Three of these posts hold a robot's upper sensor plate parallel to its lower one, 120 mm above it, at a radius of 54 mm from the mast's axis and at 110°, 180° and 250° from straight ahead, where both plates have 4.5 mm holes for M4 screws. A scanner 90 mm in diameter stands between them on the axis and looks outward, so each post should hide less than 12° of its view; the upper plate with all it carries weighs 0.55 kg and sees 3 g when the robot lands, and 150 posts are needed a year.

The view limits the thickness: at 54 mm radius, 12° is about 11 mm. A 9 mm rod hides 9.6°, stays 4.5 mm clear of the scanner and still leaves 2.5 mm of wall round an M4 thread.

Sideways, 0.55 kg at 3 g is 16 N, or 5.4 N on each post. The posts' centre lies 30 mm behind the axis, on which the load acts, so a push to the left or right also twists the plate with 490 N·mm. That adds 1.0 N along the push and 4.2 N across it on each of the two front posts, which then take 7.6 N. Held at both ends, such a post bends with 7.6 × 60 = 456 N·mm, which is under 7 MPa. Aluminium 6061 is ample.

The post is turned from bar and faced to 120 mm, because the three lengths set how parallel the plates are. Each end has an M4 thread 9.5 mm deep and a 0.4 mm chamfer. Both ends are alike, so it cannot be fitted upside down.

The model, in build123d:

```python
"""Mast post."""

import math
from build123d import *

PITCH = {2: 0.4, 2.5: 0.45, 3: 0.5, 4: 0.7, 5: 0.8, 6: 1, 8: 1.25}
LEAD_IN = 0.4
POST_D = 9
POST = 120
CUT = Mode.SUBTRACT
DOWN = (Align.CENTER, Align.CENTER, Align.MAX)
HERE = Location()


def under(z):
    """A place at height z that looks down."""
    return Pos(0, 0, z) * Rot(180, 0, 0)


def chain(arcs):
    """A face from corners (one point) and arcs (three points), joined by straight lines."""
    edges = []
    for arc, following in zip(arcs, arcs[1:] + arcs[:1]):
        if len(arc) == 3:
            edges.append(Edge.make_three_point_arc(*arc))
        if (following[0] - arc[-1]).length > 1e-6:
            edges.append(Edge.make_line(arc[-1], following[0]))
    return Face(Wire(edges))


def outline(corners):
    """A polygon of (u, v) or (u, v, corner radius)."""
    points, arcs = [Vector(c[0], c[1]) for c in corners], []
    for k, (corner, p) in enumerate(zip(corners, points)):
        if len(corner) == 2:
            arcs.append((p,))
            continue
        a, b = (points[k - 1] - p).normalized(), (points[(k + 1) % len(points)] - p).normalized()
        half = math.acos(a.dot(b)) / 2
        run, rise = corner[2] / math.tan(half), corner[2] / math.sin(half) - corner[2]
        arcs.append((p + a * run, p + (a + b).normalized() * rise, p + b * run))
    return chain(arcs)


def turned(profile, at=HERE, mode=Mode.ADD):
    """Revolves (diameter, z) corners; a third number chamfers that corner."""
    points, section = [Vector(c[0] / 2, c[1]) for c in profile], []
    for k, (corner, p) in enumerate(zip(profile, points)):
        section += [p + (q - p).normalized() * corner[2] for q in (points[k - 1], points[(k + 1) % len(points)])] if len(corner) == 3 else [p]
    return revolve(at * (Plane.XZ * outline([(p.X, p.Y) for p in section])), Axis.Z.located(at), mode=mode)


def drill(places, d, depth):
    with Locations(*places):
        Cylinder(d / 2, depth, align=DOWN, mode=CUT)


def tap(places, size, depth, through=False):
    drill(places, size, depth)
    if not through:
        drill(places, size - PITCH[size], depth + 2.5 * PITCH[size])


with BuildPart() as post:
    turned([(0, 0), (POST_D, 0, LEAD_IN), (POST_D, POST, LEAD_IN), (0, POST)])
    tap([Pos(0, 0, POST), under(0)], 4, 9.5)

result = post.part
```
